When a pool robot's pump stops, the debris in its basket must not wash back out of the inlet. A non-return flap on top of the inlet prevents that.

- The inlet's top is flat, 150 x 35 mm and 2.5 mm thick. From its centre, the opening runs 69 mm to each side, 7.5 mm forward and 13.5 mm back.
- Three holes of 5 mm lie 12 mm in front of the centre, 50 mm apart.
- The flow of 15 m3/h must lift it by itself, up to 70 degrees.
- Shut, it holds 141 mm of water as the basket is lifted out.
- Fitted by hand without tools or loose fasteners, and replaceable.
- Chlorinated water, sand, leaves.
- 60,000 a year.

A rigid flap would need a hinge, which sand can jam. A rubber sheet bends instead, so the whole valve is one piece. EPDM stands chlorinated water, and the piece is pressed from one charge.

The sheet is 146 x 34 mm and 1.5 mm thick. It laps the opening by 3.5 mm at the rear and 4 mm at the sides, and stays on the inlet's flat top. Shut, it carries 0.0014 MPa. Taken as a strip over the 21 mm opening, with a modulus of 5 MPa, it sags about 2.5 mm. That draws its edge in by less than 1 mm, so it can't slip through.

Three plugs hold the front edge. Each has a 5 mm shank for the 2.5 mm wall and a tapered head of 6.4 mm, which is pulled through the hole and strips out of the mould the same way. Behind them the rubber is free to bend. How far the flow lifts it has to be tested.

The model, in CadQuery:

```python
"""Valve flap. Its origin is the middle of the face that lies on the inlet; z points down."""

import cadquery as cq

WALL = 2.5
INTAKE = (140, 25)
PLUG_D = 5
VALVE = (146, 34)
VALVE_T = 1.5
VALVE_PEG_X = (-50, 0, 50)


def pull_plug(grip):
    """A rubber plug that is pulled through a wall of that thickness, along z from 0."""
    r = PLUG_D / 2
    return (
        cq.Workplane("XZ")
        .polyline([(0, -0.5), (r, -0.5), (r, grip), (r + 0.7, grip), (r - 0.9, grip + 3.5), (0, grip + 3.5)])
        .close()
        .revolve(360, (0, 0, 0), (0, 1, 0))
    )


VALVE_PEG_Y = -INTAKE[1] / 2 + 0.5

flap = cq.Workplane("XY").rect(*VALVE).extrude(-VALVE_T).edges("|Z").fillet(5)
for x in VALVE_PEG_X:
    flap = flap.union(pull_plug(WALL).translate((x, VALVE_PEG_Y, 0)))

result = flap
```
